A trimmer head tilts on the end of its pole, and this is the near half of the arm that joins them. Take the pivot as datum, with the arm's line at 0 degrees. A 10 mm steel axle passes through; the head's cheek is 22.8 mm from the middle plane, and the drum wall round the hub comes within 27 mm of the axle's centre line. A 30 mm tube starts 34 mm out, with 6.1 mm cross holes at 50 and 116 mm.

A locking tooth, 5 mm thick at 25 mm radius, tapers 7 degrees a side to its tip at 24.1 mm and reaches 14 mm into this half. It must engage at 157.5 degrees and every 22.5 on to 270, counted over the top. The lock holds 25 Nm, half of it here. Two 2.4 mm wires come up the tube and must leave through the near face, inside the hub's rim. Outdoor use, 100,000 a year.

Glass-filled nylon (PA6-GF30) gives the notches strength, and moulding forms them at no extra cost. The part is moulded open toward the middle plane, so tube seat, notches and ribs all draw one way.

Half of 25 Nm at 25 mm radius is 500 N. The rim's radius is 26.5 mm, so the tooth engages 2.4 mm deep over 14 mm: about 15 MPa on the flank. The notches go down to 23 mm, so the tooth wedges on its flanks before it touches bottom. The rim runs on past the notches and closes their outer ends.

Three ribs and two bolt bosses seat the tube. This half stops 0.2 mm short of the middle plane, so the M6 bolts clamp the tube and not the joint. The bolt heads lie in wells. The axle's eye is 8 mm long, carried by ribs, and a 7 mm hole beside it lets both wires out. The walls are 2.5 mm.

CAD program (CadQuery, mm):

```python
"""Near arm."""

from math import cos, radians, sin, tan
import cadquery as cq

WALL = 2.5
M6_HOLE = 6.2
TURN_PLAY = 0.1
REACH = 42  # well outside the part; ribs start here and are trimmed to the body
RIB_T = 1.4
TILT_UP, TILT_DOWN, TILT_STEP = 22.5, 90, 22.5
TILTS = [TILT_STEP * k - TILT_UP for k in range(round((TILT_UP + TILT_DOWN) / TILT_STEP) + 1)]
HUB_R, HUB_HALF, HUB_BORE_L, RIM_R, RIM_HALF, RIM_BEYOND = 23, 22.5, 8, 26.5, 17, 16
PIVOT_D = 10
PIVOT_PLAY = 0.3
LOCK_R = 25
LOCK_TOOTH = 5
LOCK_TAPER = 7
TOOTH_HALF = 14
WIRE_R = 14.5
WIRE_ANGLE = 135
WIRE_HOLE = 7
ARM_L, ARM_ROOT_R, ARM_END_R, ARM_BOLTS, ARM_RIBS = 141, 22, 20.7, [50, 116], [38, 72, 94]
HUB_EDGE_R, ARM_EDGE_R = 3, 3.5
HEAD_SEAT, HEAD_WELL, ARM_BOSS_D, CLAMP_GAP = 18.6, 11.2, 16, 0.4
TUBE_X = 34
TUBE_D = 30


def polar(radius, angle):
    return radius * cos(angle), radius * sin(angle)


def inward(start):
    """A workplane `start` out from the middle, facing the middle."""
    return cq.Workplane(cq.Plane(origin=(0, -start, 0), xDir=(1, 0, 0), normal=(0, 1, 0)))


def beyond(y):
    """Everything on the far side of `y`."""
    return cq.Workplane("XY").box(400, 100, 400, centered=(True, False, True)).translate((0, y, 0))


def ribs(places, width, height, end):
    """Ribs from outside a half in to `end`."""
    return inward(REACH).pushPoints(places).rect(width + 0.6, height + 0.6).extrude(REACH - end, taper=0.5)


def wedge(tip):
    """The flanks that the locking tooth and each notch share, from outside the rim in to the radius `tip`."""
    half = [(-r, LOCK_TOOTH / 2 + (r - LOCK_R) * tan(radians(LOCK_TAPER))) for r in (tip, RIM_R + 2)]
    return cq.Workplane("XZ").polyline(half + [(x, -z) for x, z in half[::-1]]).close()


def hub_rim():
    """The rim before its notches are sunk."""
    first, last = 180 + TILTS[0] - RIM_BEYOND, 180 + TILTS[-1] + RIM_BEYOND
    return (
        cq.Workplane("XZ")
        .moveTo(0, 0)
        .lineTo(*polar(RIM_R, radians(first)))
        .threePointArc(polar(RIM_R, radians((first + last) / 2)), polar(RIM_R, radians(last)))
        .close()
        .extrude(RIM_HALF, taper=0.5)
    )


def arm_body(inset):
    """The near half of hub and arm as a solid, `inset` under their outside."""
    radius, length = HUB_R - inset, HUB_HALF - inset
    hub = cq.Solid.makeCone(
        radius, radius - length * tan(radians(1)), length, cq.Vector(0, 0, 0), cq.Vector(0, -1, 0)
    )
    arm = cq.Solid.makeCone(
        ARM_ROOT_R - inset, ARM_END_R - inset, ARM_L - inset, cq.Vector(0, 0, 0), cq.Vector(1, 0, 0)
    )
    hub = cq.Workplane(obj=hub).faces("<Y").edges().fillet(HUB_EDGE_R - inset)
    arm = cq.Workplane(obj=arm).faces(">X").edges().fillet(ARM_EDGE_R - inset)
    return hub.union(arm.cut(beyond(0)))


bolts = [(x, 0) for x in ARM_BOLTS]

inside = (
    ribs([(x, 0) for x in ARM_RIBS], RIB_T, 2 * HUB_R, 0)  # saddles for the tube
    .union(inward(HUB_HALF).pushPoints(bolts).circle(ARM_BOSS_D / 2).extrude(HUB_HALF, taper=0.5))
    # the pivot's eye and its spokes
    .union(inward(HUB_HALF).circle((PIVOT_D + 2 * WALL + 0.4) / 2).extrude(HUB_BORE_L, taper=0.5))
)
for size in ((2 * HUB_R, RIB_T), (RIB_T, 2 * HUB_R)):
    inside = inside.union(ribs([(0, 0)], *size, HUB_HALF - HUB_BORE_L))
inside = inside.intersect(arm_body(1))

part = hub_rim().union(arm_body(0))
notch = wedge(HUB_R).extrude(TOOTH_HALF + 2 * PIVOT_PLAY, taper=0.5)  # the notches have the tooth's draft
for tilt in TILTS:
    part = part.cut(notch.rotate((0, 0, 0), (0, -1, 0), tilt))

part = (
    part.cut(arm_body(WALL))
    .union(inside)
    .cut(cq.Workplane("YZ", origin=(TUBE_X, 0, 0)).circle(TUBE_D / 2).extrude(ARM_L - TUBE_X))
    .cut(cq.Workplane("XZ").circle((PIVOT_D + TURN_PLAY) / 2).extrude(HUB_HALF))
    # both wires leave here
    .cut(
        cq.Workplane("XZ", origin=(0, -(HUB_HALF - 2 * WALL), 0))
        .pushPoints([polar(WIRE_R, radians(WIRE_ANGLE))])
        .circle(WIRE_HOLE / 2)
        .extrude(2 * WALL, taper=1)
    )
    # wells for the bolts' heads
    .cut(inward(HUB_HALF).pushPoints(bolts).circle(HEAD_WELL / 2).extrude(HUB_HALF - HEAD_SEAT, taper=1))
    .cut(cq.Workplane("XZ").pushPoints(bolts).circle(M6_HOLE / 2).extrude(HUB_HALF))
    .cut(beyond(-CLAMP_GAP / 2))  # the halves close on the tube before they meet
)

result = part
```
